Each of the two wheels of a pool cleaner, 40,000 a year in all and the same for both sides, turns on a fixed axle and is driven by a pinion of 10 teeth, module 1.25, profile shift 0.4, 15.6 mm tip diameter and 9.5 mm root diameter. Measured outward from the inner bearing's inner face, the 24 mm bearings fill 0 to 5 and 23 to 29 mm, the pinion 4 to 12 mm with a 15.7 mm collar inward of it, a fixed 36 mm cap starts at 29 mm, and the tyre covers 1 to 39 mm; its bore is 183 mm before it is stretched about 2 %, with a bead 3 mm wide and 1.2 mm high at 21 mm, broken by two opposite gaps of 8.4 mm. With the pinion's axis 70 mm from the wheel's, the wheel must run forward; with it at 64.4 mm, backward at a similar speed. It works in sandy, chlorinated water without grease, and a jam puts 3.2 N m on it.

Two directions from one pinion call for two concentric gears. A ring of 122 inward teeth fits the 70 mm distance exactly: (122 - 10) x 1.25 / 2. A gear of 93 outward teeth fits the 64.4 mm: (93 + 10) x 1.25 / 2. Between their tips there are 16.1 mm, so the 15.6 mm pinion passes without touching both.

Acetal runs wet without grease, and injection moulding makes both gears, hub and rim in one piece. The core draws the teeth along the axis; two side cores form the rim with its groove.

A jam puts 3.2 / 0.076 = 42 N on the ring's teeth. Eighteen small stays tie the ring to the rim, and six gussets tie the hub to the dished web that carries the inner gear. Six forked spokes, hollow near the hub, keep the sections thin. The 187 mm rim stretches the tyre by 2 %, and two lands in its groove stop it from creeping round. Shoulders in the hub locate both bearings.

The model, in FreeCAD:

```python
"""Wheel."""

import math
import FreeCAD as App
import Part
from FreeCAD import Vector

DRAFT = 0.6
WALL = 2.5
RIM_R = 93.5
TYRE_X, TYRE_W = 116, 38  # inner face, width
TREAD_MID = 20  # middle of the tyre's bead, from the tyre's inner face
BEAD_H = 1.2
KEY_W = 8
MODULE, PRESSURE, BACKLASH, FACE = 1.25, 20, 0.25, 8
PINION_SHIFT = 0.4
RING_TIP = 1.4  # long teeth: the contact ratio is still 1.26 when the steering's play has opened the mesh by 0.75
RING_Z = 122
SUN_Z = 93
BEARING_D = 24
SMALL_BEARING = (12, 15.8, 6)  # 6901: bore, inner ring, width
LARGE_BEARING = (15, 17.9, 5)  # 6802
MESH_X = 119  # where the wheel pinions begin
GEAR_X = MESH_X + 1  # the gears stand clear of the pinions' collars
WEB_X, WEB_T = MESH_X + FACE + 0.6, 2.8
WHEEL_FACE = TYRE_X + TYRE_W - 2
SUN_R, ANNULUS_R = MODULE * (SUN_Z / 2 - 3.6), MODULE * (RING_Z / 2 + 4)  # backs of the two gears
HUB_R, SPOKES = 14.6, 6
AXLE_END = 144
CAP_R = 18
SIDE_X = 114
HUB_X = SIDE_X + 1
SIDES = (-1, 1)
ORIGIN, Z_AXIS = Vector(0, 0, 0), Vector(0, 0, 1)


def outline(corners, z, inset=0.0):
    """A closed wire at height z through corners (x, y), moved to their left by inset."""
    points, count, moved = [Vector(x, y, z) for x, y in corners], len(corners), []
    for k, point in enumerate(points):
        a = (point - points[k - 1]).normalize()
        b = (points[(k + 1) % count] - point).normalize()
        moved.append(point + Vector(-a.y - b.y, a.x + b.x, 0) * (inset / (1 + a.dot(b))))
    return Part.makePolygon(moved + moved[:1])


def front_face(corners, y=0.0):
    """A face with corners (x, z), square to y."""
    points = [Vector(x, y, z) for x, z in corners]
    return Part.Face(Part.makePolygon(points + points[:1]))


def revolved(corners):
    """A half section (radius, z) revolved about z."""
    return front_face(corners).revolve(ORIGIN, Z_AXIS, 360)


def box_corners(x0, x1, y0, y1):
    return [(x0, y0), (x1, y0), (x1, y1), (x0, y1)]


def polar(radius, degrees):
    return Vector(radius * math.cos(math.radians(degrees)), radius * math.sin(math.radians(degrees)), 0)


def around(shape, count, start=0.0):
    """Copies of a shape, evenly spaced about z."""
    return [shape.rotated(ORIGIN, Z_AXIS, start + 360 * k / count) for k in range(count)]


def gear(teeth, shift=0.0, tip=1.0, root=1.25, thin=BACKLASH / 2, phase=0.0):
    """Involute teeth; with phase 0 a tooth points along x, with 0.5 a gap."""
    pitch_r, alpha = MODULE * teeth / 2, math.radians(PRESSURE)
    base_r, tip_r, root_r = pitch_r * math.cos(alpha), pitch_r + MODULE * (shift + tip), pitch_r + MODULE * (shift - root)
    width = MODULE * (math.pi / 2 + 2 * shift * math.tan(alpha)) - thin

    def half(radius):
        roll = math.acos(min(base_r / radius, 1))
        return math.degrees(width / 2 / pitch_r + math.tan(alpha) - alpha - math.tan(roll) + roll)

    flank, step, edges = (root_r, (root_r + tip_r) / 2, tip_r), 360 / teeth, []
    for k in range(teeth):
        mid = step * (k + phase)
        up = [polar(r, mid - half(r)) for r in flank]
        down = [polar(r, mid + half(r)) for r in reversed(flank)]
        edges += [Part.Arc(*up).toShape(), Part.makeLine(up[-1], down[0]), Part.Arc(*down).toShape()]
        edges.append(Part.makeLine(down[-1], polar(root_r, mid + step - half(root_r))))
    return Part.Face(Part.Wire(edges))


def along_y(corners, y0=-120, y1=120):
    """A front profile (x, z) drawn along y."""
    return front_face(corners, y0).extrude(Vector(0, y1 - y0, 0))


def drafted(corners, z0, z1, inset=0.0, draft=DRAFT):
    """An upright prism that has these corners at z0 and narrows toward z1; a negative draft widens it."""
    lean = abs(z1 - z0) * math.tan(math.radians(draft))
    return Part.makeLoft([outline(corners, z0, inset), outline(corners, z1, inset + lean)], True, True)


def spoke_trunks(inset=0.0):
    """The hollow inner part of each spoke."""
    plan = [(HUB_R - 4, -10.5), (SUN_R - 6, -4.5), (SUN_R - 6, 4.5), (HUB_R - 4, 10.5)]
    trunk = drafted(plan, WHEEL_FACE - 1 - inset, WEB_X - 2, inset, -10)
    trunk = trunk.cut(Part.makeCylinder(CAP_R + 2 + inset / 2, WHEEL_FACE + 1))
    return around(trunk, SPOKES)


def make_wheel():
    """Dished wheel with a forward ring gear and a reverse gear; its z counts from the cleaner's middle, so the inner bearing's inner face is at 115."""
    groove, floor, seat = TYRE_X + TREAD_MID, WEB_X + WEB_T, BEARING_D / 2
    inner, outer, back = HUB_X + LARGE_BEARING[2], AXLE_END - SMALL_BEARING[2], AXLE_END - WEB_T
    hub = [(HUB_R + 0.3, back), (HUB_R, HUB_X), (seat + 0.4, HUB_X), (seat, HUB_X + 0.4), (seat, inner), (seat - 1.1, inner), (seat - 1.3, outer), (seat, outer), (seat, AXLE_END - 0.4), (seat + 0.4, AXLE_END)]
    dish = [(CAP_R + 0.6, AXLE_END), (CAP_R + 0.8, WHEEL_FACE + 0.2), (CAP_R + 3.2, WHEEL_FACE + 0.2), (CAP_R + 3.4, AXLE_END), (SUN_R + 1, floor), (ANNULUS_R - 3, floor), (RIM_R - 8, WHEEL_FACE)]
    rim = [(RIM_R - 0.8, WHEEL_FACE), (RIM_R, WHEEL_FACE - 1.2), (RIM_R, TYRE_X + 0.5), (RIM_R - 2.7, TYRE_X + 0.5), (RIM_R - 3.1, WHEEL_FACE - WEB_T), (RIM_R - 5.8, WHEEL_FACE - WEB_T)]
    gears = [(ANNULUS_R, floor), (ANNULUS_R - 0.2, GEAR_X), (SUN_R + 0.1, GEAR_X), (SUN_R, WEB_X), (CAP_R + 2.5, back)]

    fork = [drafted([(SUN_R - 9, side * 2.4 - 1.8), (RIM_R - 5, side * 17 - 1.8), (RIM_R - 5, side * 17 + 1.8), (SUN_R - 9, side * 2.4 + 1.8)], WEB_X + 1, WHEEL_FACE - 1.4) for side in SIDES]
    spoke = spoke_trunks()[0].multiFuse(fork).removeSplitter()
    spoke = spoke.common(revolved([(CAP_R, AXLE_END - 1), (CAP_R + 3, AXLE_END - 1), (SUN_R + 0.5, floor - 1), (ANNULUS_R - 2.4, floor - 1), (RIM_R - 6.8, WHEEL_FACE), (CAP_R, WHEEL_FACE)]))
    spokes = around(spoke, SPOKES)
    spokes = spokes[0].multiFuse(spokes[1:]).removeSplitter()

    stay = drafted(box_corners(ANNULUS_R - 2, RIM_R, -1.1, 1.1), WHEEL_FACE, GEAR_X + 0.5)
    stay = stay.common(along_y([(ANNULUS_R - 1, MESH_X), (RIM_R - 1.8, MESH_X), (RIM_R - 1.8, WHEEL_FACE - 1), (RIM_R - 6.3, WHEEL_FACE - 1), (ANNULUS_R - 1, floor)]))

    gusset = drafted(box_corners(HUB_R - 1, SUN_R, -1.1, 1.1), AXLE_END, HUB_X)
    gusset = gusset.common(along_y([(HUB_R - 2, HUB_X + 3), (HUB_R + 1, HUB_X + 3), (46, floor + 2), (CAP_R + 2, AXLE_END - 1.4), (HUB_R - 2, AXLE_END - 1.4)]))

    bed = revolved([(RIM_R - BEAD_H - 0.1, groove - 1), (RIM_R + 1, groove - 2.2), (RIM_R + 1, groove + 2.2), (RIM_R - BEAD_H - 0.1, groove + 1)])
    bed = bed.cut(Part.makeBox(3 * RIM_R, KEY_W, 3 * groove, Vector(-1.5 * RIM_R, -KEY_W / 2, -1.5 * groove)))

    wheel = revolved(hub + dish + rim + gears)
    wheel = wheel.multiFuse([spokes] + around(stay, 3 * SPOKES, 60 / SPOKES)).removeSplitter()
    wheel = wheel.cut(spoke_trunks(WALL) + [bed]).removeSplitter()
    wheel = wheel.multiFuse(around(gusset, SPOKES, 180 / SPOKES)).removeSplitter()

    depth = Vector(0, 0, FACE + 1)
    ring = gear(RING_Z, PINION_SHIFT, 1.25, RING_TIP, -BACKLASH / 2).extrude(depth)
    sun = gear(SUN_Z, -PINION_SHIFT, phase=0.5).extrude(depth)
    channel = ring.cut(sun).translated(Vector(0, 0, WEB_X - FACE - 1))
    return wheel.cut(channel).removeSplitter()


result = make_wheel()
Part.show(result)
```
